- Job: joins a bought lifting post to the turntable disc under it. The post carries the inspection table.
- Datum: the common vertical axis.
- Disc: 290 mm across, with four M5 threads on a 244 mm circle, at 0, 90, 180 and 270 degrees. The foot must not overhang it.
- Post: a 102 mm square profile with four M5 threads in its end, at ±36 mm both ways. They can only be reached from below.
- The post's moving sleeve is 112 mm square. Screwdrivers must pass beside it.
- A 6 mm cable rises through the centre.
- Load: 300 N on the table, up to 135 mm off the axis.
- Open to dust and wiped down often.
- 50 a year.

The post can only be screwed on from below, and the disc only from above, so the foot is a plate wider than the post. Its four inner screws are countersunk from underneath, and it then lies flat on the disc. The four outer screws are countersunk from above, well outside the sleeve.

Lying flat, the plate hardly bends. The load tilts it with 300 x 0.135 = 40 N·m, which the 244 mm screw circle holds with under 200 N a screw. So 4 mm is enough, and it is the M5 screw's head, 3.1 mm deep, that needs it.

The outline is a 270 mm square with its corners cut to a 288 mm circle, which stays 1 mm inside the disc's rim. It is laser-cut from stainless 304, since paint would wear where it is wiped. A 50 mm hole passes the cable.

CAD program (CadQuery, mm):

```python
"""Post foot."""

import cadquery as cq

CLEARANCE = {3: 3.4, 4: 4.5, 5: 5.5, 6: 6.6, 8: 9, 10: 11, 12: 13.5}
disc_d = 290
post_foot_t = 4
table_w = 270

post_foot_screws = [(122, 0), (0, 122), (-122, 0), (0, -122)]
post_screws = [(x, y) for x in (-36, 36) for y in (-36, 36)]


def countersink(places, m):
    """For ISO 10642, whose head is 2.24 x the thread across."""
    return places.cskHole(CLEARANCE[m], 2.24 * m, 90)


p = (
    cq.Workplane("XY")
    .circle(disc_d / 2 - 1)
    .extrude(post_foot_t)
    .intersect(cq.Workplane("XY").rect(table_w, table_w).extrude(post_foot_t))
    .faces(">Z")
    .workplane(origin=(0, 0, 0))
    .hole(50)
)
p = countersink(
    p.faces(">Z").workplane(origin=(0, 0, 0)).pushPoints(post_foot_screws), 5
)
p = countersink(p.faces("<Z").workplane(origin=(0, 0, 0)).pushPoints(post_screws), 5)

result = p
```
